Design the piece that joins a toy tank's wheel disc to its gearmotor.

Datum: the face on which the disc bears, and the wheel's axis.
- The disc and its cover are 2.3 mm thick together, with a centring hole of 8.2 mm and three 2.9 mm holes on a 20.5 mm circle. Thread-forming 2.5 mm screws come through these and reach 5.7 mm past the datum.
- The gearmotor's shaft ends in a stub of 7.6 mm diameter with two flats 6 mm apart, 6.5 mm long. The shoulder behind the stub is 7.9 mm across and lies 22.3 mm from the datum. The stub has a pilot hole for a 2.2 mm tapping screw.
- The wheel must come off from outside with one screw.
- Torque up to 0.33 N m either way; the wheel carries 5 N.
- Bent tabs leave a room of 20 mm radius behind the disc.
- 120,000 are needed a year.

Flats, a spigot and screw holes in one piece call for a moulding. PA6 is tough enough for knocks and holds thread-forming screws.

A tube of 11.4 mm reaches back to the shaft's shoulder. Its socket, 7.7 mm with flats 6.1 apart, goes over the stub. At 0.33 N m the flats press with about 15 MPa at their edges, which nylon bears. The socket is 6.7 mm deep for a stub of 6.5, so the central screw pulls the tube's end onto the shoulder and not onto the stub's tip. The socket's mouth is chamfered to 6.9 mm between its flats, so the two meet only beside the flats, on slivers up to 0.5 mm wide; should a hard-driven screw crush these by 0.2 mm, the web comes to rest on the stub's tip. The screw's head sits on a web 1.8 mm thick, reached through a 5.3 mm bore from outside.

Towards the wheel, a 26 mm square cup, 13 mm deep and with a 2 mm front wall, gives the disc a broad seat. An 8 mm spigot centres it. Three 5.4 mm bosses take the hub screws in 2 mm holes, 7.8 mm deep. The cup is open at the back, so walls stay thin and the mould opens without slides.

The part in OpenSCAD (millimetres):

```openscad
// Wheel coupler. z is the wheel's axis and points outward; the face on which the disc bears lies at z = -4.

$fn = 96;
eps = 0.01;

DRAFT = 1;
DEEP_DRAFT = 0.6;
LEAD_IN = 0.4;
CLEAR = 2.4;
FRAME_HALF_WIDTH = 64;
DISC_FACE_Y = 96.8;
DISC_THICK = 1.5;
DISH_DEPTH = 2.5;
HUB_SPIGOT = 8;
HUB_SCREW_CIRCLE = 10.25;
COUPLER_SQUARE = 26;
COUPLER_DEPTH = 13;
COUPLER_TUBE = 11.4;
JOURNAL_END = -6.5;
OUTPUT_LENGTH = 6.5;
WHEEL_STUB = [7.6, 6];

HUB_SEAT = -DISH_DEPTH - DISC_THICK;
COUPLER_END = FRAME_HALF_WIDTH - JOURNAL_END - DISC_FACE_Y;
COUPLER_SCREW_SEAT = COUPLER_END + OUTPUT_LENGTH + 2;

// Runs from start to end, narrowing toward the end by the draft; over lengthens it behind the start.
module pad(diameter, start, end, draft = 0, over = 0) {
    length = abs(end - start);
    translate([0, 0, start])
        rotate([end < start ? 180 : 0, 0, 0])
            translate([0, 0, -over])
                cylinder(h = length + over,
                         r1 = diameter / 2 + over * tan(draft),
                         r2 = diameter / 2 - length * tan(draft));
}

module square_pad(width, radius, start, end, draft = 0, over = 0) {
    corner = width / 2 - radius;
    hull()
        for (x = [-corner, corner], y = [-corner, corner])
            translate([x, y, 0])
                pad(2 * radius, start, end, draft, over);
}

// A round pad with two flats across x, rising from start to end.
module flatted_pad(diameter, flats, start, end, draft = 0, over = 0) {
    x0 = flats / 2 + over * tan(draft);
    x1 = flats / 2 - (end - start) * tan(draft);
    intersection() {
        pad(diameter, start, end, draft, over);
        rotate([90, 0, 0])
            linear_extrude(height = 2 * diameter, center = true)
                polygon([[-x0, start - over], [x0, start - over], [x1, end], [-x1, end]]);
    }
}

module at_hub_screws() {
    for (k = [0:2])
        rotate([0, 0, k * 120])
            translate([HUB_SCREW_CIRCLE, 0, 0])
                children();
}

// Takes the flatted end of a gearmotor's output.
module stub_socket(stub, mouth, depth) {
    diameter = stub[0] + 0.1;
    flats = stub[1] + 0.1;
    flatted_pad(diameter, flats, mouth, mouth + depth, over = eps);
    flatted_pad(diameter + 2 * LEAD_IN, flats + 2 * LEAD_IN, mouth, mouth + 1.5 * LEAD_IN, 45, eps);
}

module coupler() {
    difference() {
        union() {
            difference() {
                square_pad(COUPLER_SQUARE, 5, HUB_SEAT, HUB_SEAT - COUPLER_DEPTH, DRAFT);
                square_pad(COUPLER_SQUARE - 3.6, 3.2, HUB_SEAT - COUPLER_DEPTH, HUB_SEAT - 2, DRAFT, eps);
            }
            at_hub_screws()
                pad(5.4, HUB_SEAT - 1, HUB_SEAT - 9, DRAFT);
            pad(COUPLER_TUBE, HUB_SEAT - 1, COUPLER_END, DEEP_DRAFT);
            pad(HUB_SPIGOT, HUB_SEAT, HUB_SEAT + 2.4, DRAFT, eps);
        }
        stub_socket(WHEEL_STUB, COUPLER_END, OUTPUT_LENGTH + 0.2);
        pad(5.3, HUB_SEAT + 2.4, COUPLER_SCREW_SEAT, DEEP_DRAFT, eps);
        pad(CLEAR, COUPLER_END, COUPLER_SCREW_SEAT + eps, over = eps);
        at_hub_screws()
            pad(2, HUB_SEAT, HUB_SEAT - 7.8, over = eps);
    }
}

coupler();
```
